Two rails on a field robot's deck anchor the cross members under its equipment box, and twenty a year are needed. Each is held by M6 threads below the deck, 598 mm apart; measured forward from the rear one, M8 slot nuts for an 8 mm slot, 17 mm wide, 22 mm long and 6.5 mm thick, must hold the cross members at 135 and 495 mm, and the feet of these sit 19 mm above the deck, level with posts alongside. The posts carry the weight, but a hard jolt may lift about 70 kg with its own weight, 172 N at each of four slot nuts; the deck runs from 31 mm behind the rear thread to 642 mm ahead of it, and is open to rain.

A standard slot nut calls for a standard slot, so the rail is stock 6063-T6 profile, 40 × 19 mm, sawn to 642 mm, drilled and powder coated. At twenty a year there is no case for a section of our own. The 19 mm height brings its top level with the posts.

The slot is 8.4 mm wide at the mouth and 18 mm inside, under lips 3 mm thick. With 86 N on each lip at its full 4.8 mm reach, the stress over the nut's 22 mm is 6 × 86 × 4.8 / (22 × 3²) = 13 MPa.

The M6 screws pass through the slot's 9 mm floor. An 11 mm counterbore opens the lips for their heads, 20 mm from the rail's rear end and 24 mm from its front end, where they leave the nuts' places free.

The model, in CadQuery:

```python
"""Deck rail; y runs forward, with the rear thread at y = -370, and z = 0 is the top of the deck."""

import cadquery as cq

CLEAR = {3: 3.4, 4: 4.5, 5: 5.5, 6: 6.6, 8: 9, 10: 11, 16: 17}  # holes for screws
RAIL_W = 40
RAIL_H = 19
RAIL_Y = (-390, 252)
RAIL_FLOOR = 9
RAIL_BOLTS = (-370, 228)

RAIL_HALF = [(RAIL_W / 2, 0), (RAIL_W / 2, RAIL_H - 1), (RAIL_W / 2 - 1, RAIL_H), (4.2, RAIL_H), (4.2, RAIL_H - 3), (9, RAIL_H - 3), (9, RAIL_FLOOR)]  # T-slot 8
RAIL_SECTION = [*RAIL_HALF, *[(-x, z) for x, z in RAIL_HALF[::-1]]]
RAIL_VOIDS = [[(s * x, z) for x, z in ((11.5, 2.5), (17.5, 2.5), (17.5, 16.5), (11.5, 16.5))] for s in (-1, 1)]


def make_deck_rail():
    section = cq.Workplane("XZ", origin=(0, RAIL_Y[1], 0)).polyline(RAIL_SECTION).close()
    for void in RAIL_VOIDS:
        section = section.polyline(void).close()
    rail = section.extrude(RAIL_Y[1] - RAIL_Y[0])
    return (
        rail.copyWorkplane(cq.Workplane("XY", origin=(0, 0, RAIL_H)))
        .pushPoints([(0, y) for y in RAIL_BOLTS])
        .cboreHole(CLEAR[6], 11, RAIL_H - RAIL_FLOOR)
    )


result = make_deck_rail()
```
